Please design the bow fairing of a 230 mm underwater vehicle. It floods, so it carries no depth pressure, but it meets quay walls first. We build 12 a year.

Measure forward from the shoulder it butts against, which is 230 mm in diameter. Ahead of the shoulder is a register 217.7 mm in diameter and 15 mm long. It has six radial M4 threads 9 mm ahead, every 60° starting at starboard.

A fixed 32 mm water probe stands up through the crown at 33 mm. The fairing must come off forwards without disturbing it. A charging socket faces starboard at 53 mm, 37 mm above the axis; a gloved hand must plug it in with the fairing on. The socket's blanking cap, 22 mm in diameter, ends 96 mm to starboard of the axis, and the fairing must slide off past it too. Other equipment inside reaches 64 mm ahead, up to 80 mm from the axis there. The fairing may reach 165 mm ahead. Water must run out when the vehicle is lifted level.

With no pressure to carry, the nose needs toughness and freedom from corrosion rather than strength. I turn it from acetal bar, since twelve a year would not repay a mould.

The outside is a hemisphere of 115 mm radius with a 30 mm straight skirt, 145 mm long in all. The wall is 6 mm, thickening to nearly 8 mm at a small flat inside the tip. The 218 mm bore slips over the register with 0.3 mm of play. Six countersunk M4 holes keep the screw heads 0.3 mm below the skin, with about 3.4 mm of plastic under each head.

A 34 mm slot, open at the rear edge, lets the nose slide off past the probe. A 70 mm hole in the starboard flank, centred on the socket, gives access to it. A 20 mm hole underneath, 28 mm ahead of the shoulder, floods and drains the nose.

CAD program (CadQuery, mm):

```python
"""Nose. z = 0 is its tip and z points aft, so the shoulder is at z = 145; x is starboard, y up."""

from math import cos, radians, sin, sqrt
import cadquery as cq

HULL_R = 115
NOSE_END, NOSE_WALL = 145, 6  # the rear edge, which butts against the shoulder, and the wall
CLEAR = {3: 3.4, 4: 4.5, 5: 5.5, 8: 9, 16: 16.5}
SINK = {4: 9, 5: 11.2}  # heads of ISO 10642
HEAD_SUNK = 0.3
NOSE_FLAT_R = 20
NOSE_FLAT_AT = HULL_R - sqrt((HULL_R - NOSE_WALL) ** 2 - NOSE_FLAT_R ** 2)
NOSE_SCREW_AT, NOSE_ANGLES = 136, range(0, 360, 60)
HAND_HOLE_D, HAND_HOLE_AT = 70, 92  # in the starboard flank, in line with the charge socket, whose plug goes straight in from outside
DRAIN_D, DRAIN_AT = 20, 117  # floods and drains the nose
PROBE_AT = 112
PROBE_D = 32
PROBE_SLOT = PROBE_D + 2
CHARGE_PORT = (50, 37)


def polar(r, angle):
    return r * cos(radians(angle)), r * sin(radians(angle))


def on_dome(r):
    """A point halfway round the dome of radius r, in the half section."""
    x, y = polar(r, -45)
    return x, HULL_R + y


def sunk_hole(m, depth):
    """Clearance for a countersunk screw to starboard, whose head ends HEAD_SUNK below the hull's surface."""
    r, rim = CLEAR[m] / 2, SINK[m] / 2
    return (
        cq.Workplane("XZ", origin=(HULL_R - HEAD_SUNK, 0, NOSE_SCREW_AT))
        .polyline([(3, 0), (3, rim + 3), (r - rim, r), (-depth, r), (-depth, 0)])
        .close()
        .revolve(360, (0, 0, 0), (1, 0, 0))
    )


inside = HULL_R - NOSE_WALL
nose = (
    cq.Workplane("XZ")
    .moveTo(0, 0)
    .threePointArc(on_dome(HULL_R), (HULL_R, HULL_R))
    .lineTo(HULL_R, NOSE_END - 0.5)
    .lineTo(HULL_R - 0.5, NOSE_END)
    .lineTo(inside + 1, NOSE_END)
    .lineTo(inside, NOSE_END - 1)
    .lineTo(inside, HULL_R)
    .threePointArc(on_dome(inside), (NOSE_FLAT_R, NOSE_FLAT_AT))
    .lineTo(0, NOSE_FLAT_AT)
    .close()
    .revolve(360, (0, 0, 0), (0, 1, 0))
)

# the probe's slot, open to the rear edge
probe_slot = (
    cq.Workplane("XZ", origin=(0, HULL_R, NOSE_END))
    .slot2D(2 * (NOSE_END - PROBE_AT) + PROBE_SLOT, PROBE_SLOT, 90)
    .extrude(15, both=True)
)
hand_hole = (
    cq.Workplane("YZ", origin=(HULL_R + 1, CHARGE_PORT[1], HAND_HOLE_AT))
    .circle(HAND_HOLE_D / 2)
    .extrude(-(HULL_R / 2 + 1))
)
drain = (
    cq.Workplane("XZ", origin=(0, -HULL_R - 1, DRAIN_AT))
    .circle(DRAIN_D / 2)
    .extrude(-(2 * NOSE_WALL + 1))
)
nose = nose.cut(probe_slot).cut(hand_hole).cut(drain)

screw_hole = sunk_hole(4, 8)
for a in NOSE_ANGLES:
    nose = nose.cut(screw_hole.rotate((0, 0, 0), (0, 0, 1), a))

result = nose
```
